Between a small robot's turntable and its lower arm, this link carries the J2 axis; sizes run from that axis and the mid-plane, in mm. The turntable, 172 across, lies 128 below, with a 100 spigot 3 high, M6 threads at (±65, ±23) and (0, ±69), and a 5 dowel at (−45, 45), forward and right, seen from the front. To the right a drive unit 107 across seats 26 out, with an 84 pilot and eight M5 on 96; its 60 square motor reaches 86 to the left, with leads beside it, through a bearing of 101.6 bore and 6.35 width that starts 56 out. The arm's inner faces pass 54 either side, the joint gives 157 N m at peak, and a 20 mm stop buffer strikes with 2.1 kN at 63 behind and 40 below the axis, and a second one with 3.0 kN, straight back, at 52 ahead and 53 below it; 100 are made a year, for indoor use.

A hollow body with a flared foot and a cross barrel suits sand casting in A356 round one core. At 100 a year a pattern pays, where a die wouldn't.

The barrel is 124 mm across and 104 mm wide, so it clears the arm by 2 mm a side. Its wall is 5 mm. On the right a ring 12 mm thick takes the drive's M5 threads. On the left the bearing's seat is a spigot with an 88 mm bore, through which the motor and the leads pass.

The foot spreads to 162 mm to reach the M6 threads. Side notches leave 8 mm of metal under each head and are 30 mm high, so that an M6 × 16 screw, 22 mm with its head, goes in from the side.

A gusset 26 mm wide meets the rear buffer. Its root is about 41 mm high: 2.1 kN at 12 mm gives roughly 3.5 MPa. The front buffer meets the plain wall, 5.4 mm thick there. Taken as a flat plate of 60 × 90 mm, it sees roughly 90 MPa from the 3.0 kN if its edges are held fast, and 125 MPa if they can tilt. Sand-cast A356 yields at about 165 MPa in the T6 temper but far lower as cast, so the casting must be heat-treated to T6. Seats and pilots are machined from five sides.

The model, in CadQuery:

```python
"""Shoulder."""

import math
import cadquery as cq

WAYS = {"+X": (1, 0, 0), "-X": (-1, 0, 0), "+Y": (0, 1, 0), "-Y": (0, -1, 0), "+Z": (0, 0, 1), "-Z": (0, 0, -1)}
CLEARANCE = {3: 3.4, 4: 4.5, 5: 5.5, 6: 6.6, 8: 9, 10: 11}
LEAD = 0.5  # lead-in chamfer of bores and spigots
BOTH = (-1, 1)


def facing(way, x=0, y=0, z=0):
    """A place whose z axis points that way."""
    return cq.Plane((x, y, z), xDir=(0, 1, 0) if way[1] == "X" else (1, 0, 0), normal=WAYS[way])


MARK = (3, 3)  # width and length of a zero mark


def revolved(profile, at):
    """Revolves (radius, z) points about the z axis of a place."""
    round_body = cq.Workplane("XZ").polyline(profile).close().revolve(360, (0, 0, 0), (0, 1, 0))
    return cq.Workplane(obj=round_body.val().moved(cq.Location(at)))


def disc(at, d, height):
    """A cylinder that rises from a place, or sinks from it if its height is negative."""
    return cq.Workplane(at).circle(d / 2).extrude(height)


def bore(at, d, depth):
    """A seat with its lead-in."""
    return revolved([(0, 0), (d / 2 + LEAD, 0), (d / 2, -LEAD), (d / 2, -depth), (0, -depth)], at)


def pad(at, length, width, radius, height):
    """A rounded rectangle, extruded from a place."""
    outline = cq.Sketch().rect(length, width).vertices().fillet(radius)
    return cq.Workplane(at).placeSketch(outline).extrude(height)


def cross_section(x, y0, y1, z0, z1, n, slope):
    """The outline across X at x. n: 2 an ellipse, 6 nearly square. Both halves lean in from the middle by slope, the draft."""
    y, half, mid, edges = (y0 + y1) / 2, (y1 - y0) / 2, (z0 + z1) / 2, []
    for high in (z1 - mid, z0 - mid):
        lean = min(slope * abs(high), 0.6 * half)
        turns = [k * math.pi / 400 for k in range(401)]
        rise = [abs(math.sin(t)) ** (2 / n) if 0 < k < 400 else 0 for k, t in enumerate(turns)]
        fine = [cq.Vector(x, y + (half - lean * r) * math.copysign(abs(math.cos(t)) ** (2 / n), math.cos(t)), mid + high * r) for t, r in zip(turns, rise)]
        run = [0]
        for a, b in zip(fine, fine[1:]):
            run.append(run[-1] + (b - a).Length)
        points, i = [fine[0]], 0
        for k in range(1, 12):
            s = run[-1] * k / 12
            while run[i + 1] <= s:
                i += 1
            points.append(fine[i] + (fine[i + 1] - fine[i]) * ((s - run[i]) / (run[i + 1] - run[i])))
        points.append(fine[-1])
        ways = [cq.Vector(0, -lean, way * high).normalized() * (run[-1] / 12) for way in (1, -1)]
        edges.append(cq.Edge.makeSpline(points, tangents=ways, parameters=list(range(13)), scale=False))
    return cq.Wire.assembleEdges(edges)


def evened(rows, count=22):
    """Rows at even steps, on curves that pass through the given ones and never overshoot them."""
    steps = [math.hypot(b[0] - a[0], max(abs(v - u) for u, v in zip(a[1:5], b[1:5]))) for a, b in zip(rows, rows[1:])]
    rates = [[(v - u) / h for u, v in zip(a, b)] for a, b, h in zip(rows, rows[1:], steps)]
    slopes = [rates[0], *([2 * p * q / (p + q) if p * q > 0 else 0 for p, q in zip(a, b)] for a, b in zip(rates, rates[1:])), rates[-1]]
    out = []
    for i in range(count):
        s, k = i * sum(steps) / (count - 1), 0
        while k < len(steps) - 1 and s > steps[k]:
            s, k = s - steps[k], k + 1
        t, h = s / steps[k], steps[k]
        out.append([(1 + 2 * t) * (1 - t) ** 2 * a + t * (1 - t) ** 2 * h * p + t * t * (3 - 2 * t) * b + t * t * (t - 1) * h * q for a, b, p, q in zip(rows[k], rows[k + 1], slopes[k], slopes[k + 1])])
    return out


def sculpted(rows, at, draft):
    """A smooth solid along X through rows (x, y0, y1, z0, z1, n), drafted toward both ends of Z."""
    slope = math.tan(math.radians(draft))
    wires = [cross_section(*row, slope).moved(cq.Location(at)) for row in evened(rows)]
    return cq.Workplane(obj=cq.Solid.makeLoft(wires))


J2_PCD, J2_COUNT, J2_SCREW = 96, 8, 5
J2_HEIGHT = 290
CAST_WALL = 5
POCKET_DRAFT = 2
DOWEL = 5
DOWEL_DEPTH = 7
BASE_H = 150
SWING_SPIGOT = 100
SPIGOT_H = 3
SHOULDER_SCREWS = [(s * 65, t * 23) for s in BOTH for t in BOTH] + [(0, s * 69) for s in BOTH]
SHOULDER_DOWEL = (-45, 45)
JOINT_HALF = 52
SHOULDER_D, SHOULDER_FOOT = 124, BASE_H + 12 - J2_HEIGHT
SHOULDER_ROWS = [(SHOULDER_FOOT, -81, 81, -81, 81, 2), (-124, -78, 78, -78, 78, 2), (-118, -73, 73, -74, 74, 2), (-110, -65, 65, -67, 67, 2.1), (-100, -56, 56, -59, 59, 2.5),
                 (-86, -51, 51, -52, 52, 3.3), (-65, -50, 50, -51, 51, 4), (-35, -49, 49, -53, 53, 4), (0, -48, 48, -54, 54, 4)]
SHOULDER_ROOM_ROWS = [(SHOULDER_FOOT - 1, -47, 47, -47, 47, 2), (-105, -46, 46, -47, 47, 2.3), (-86, -45, 45, -46, 46, 3), (-65, -45, 45, -46, 46, 3.6), (-10, -43, 43, -48, 48, 3.6)]
UPRIGHT = cq.Plane((0, 0, 0), xDir=(0, 0, 1), normal=(1, 0, 0))
J2_SEAT, J2_RING, J2_PILOT, J2_POCKET = 26, 14, 84, 108
BEARING_SHAFT, BEARING_WIDTH = 101.6 + 0.015, 6.35  # the inner ring is pressed on
BEARING_Y, J2_SPIGOT_BORE = -56, 88
NOTCH, NOTCH_Z, NOTCH_IN = (18, 30, 3.5), SHOULDER_FOOT + 8, 6.5
STOP_GUSSET, STOP_GUSSET_W = [(-40, -25.5), (-72.5, -46.2), (-71, -52), (-40, -86)], 26  # takes the rear buffer of J2, between the foot's screws
SHOULDER_NOTCHES = [facing("+X" if x > 0 else "-X", x - math.copysign(NOTCH_IN, x), y, NOTCH_Z + NOTCH[1] / 2) if x else facing("+Y" if y > 0 else "-Y", x, y - math.copysign(NOTCH_IN, y), NOTCH_Z + NOTCH[1] / 2)
                    for x, y in SHOULDER_SCREWS]


def spigot(shaft, width):
    """The seat of a bearing on the left of a joint, as (radius, distance from the joint's face)."""
    r, step = shaft / 2, -BEARING_Y - JOINT_HALF
    return [(0, 0), (r + 2.5, 0), (r + 2.5, step), (r, step), (r, step + width - LEAD), (r - LEAD, step + width), (0, step + width)]


def stop_gusset():
    (root, top), *_, (_, bottom) = STOP_GUSSET
    drafted = (
        cq.Workplane(facing("-X", root, 0, (top + bottom) / 2))
        .rect(STOP_GUSSET_W, top - bottom + 10)
        .extrude(40, taper=POCKET_DRAFT)
    )
    return cq.Workplane("XZ").polyline(STOP_GUSSET).close().extrude(STOP_GUSSET_W, both=True).intersect(drafted)


def shoulder_outside():
    return (
        sculpted(SHOULDER_ROWS, UPRIGHT, 0.8)
        .union(disc(facing("+Y", y=-JOINT_HALF), SHOULDER_D, 2 * JOINT_HALF))
        .union(stop_gusset())
    )


def shoulder_room():
    return (
        sculpted(SHOULDER_ROOM_ROWS, UPRIGHT, 0.8)
        .cut(disc(facing("+Y", y=J2_RING), SHOULDER_D, JOINT_HALF))
        .union(disc(facing("+Y", y=6 - JOINT_HALF), SHOULDER_D - 2 * CAST_WALL, J2_RING + JOINT_HALF - 6))
        .union(disc(facing("-Y"), J2_SPIGOT_BORE, 80))
    )


def make_shoulder():
    shoulder = (
        shoulder_outside()
        .union(revolved(spigot(BEARING_SHAFT, BEARING_WIDTH), facing("-Y", y=-JOINT_HALF)))
        .cut(shoulder_room())
        .cut(bore(facing("+Y", y=JOINT_HALF), J2_POCKET, JOINT_HALF - J2_SEAT))
        .cut(bore(facing("+Y", y=J2_SEAT), J2_PILOT, J2_SEAT - J2_RING))
        .cut(bore(facing("-Z", z=SHOULDER_FOOT), SWING_SPIGOT, SPIGOT_H + 1))
    )
    for at in SHOULDER_NOTCHES:
        shoulder = shoulder.cut(pad(at, *NOTCH, 25))

    seat_holes = (
        cq.Workplane(facing("+Y", y=J2_SEAT))
        .polarArray(J2_PCD / 2, 22.5, 360, J2_COUNT)
        .circle(J2_SCREW / 2)
        .extrude(J2_RING - J2_SEAT)
    )
    foot = cq.Workplane("XY", origin=(0, 0, SHOULDER_FOOT))
    foot_holes = foot.pushPoints(SHOULDER_SCREWS).circle(CLEARANCE[6] / 2).extrude(NOTCH_Z - SHOULDER_FOOT)
    dowel_at = facing("-Z", *SHOULDER_DOWEL, SHOULDER_FOOT)
    return (
        shoulder.cut(seat_holes)
        .cut(foot_holes)
        .cut(disc(dowel_at, DOWEL, -DOWEL_DEPTH))
        .cut(disc(dowel_at, DOWEL - 0.2, -DOWEL_DEPTH - 1))
        # A half-round notch in a rim. Its twin lies across the joint, and both are in line when the axis is at zero
        .cut(disc(facing("+Y", -SHOULDER_D / 2, JOINT_HALF), MARK[0], -MARK[1]))
    )


result = make_shoulder()
```
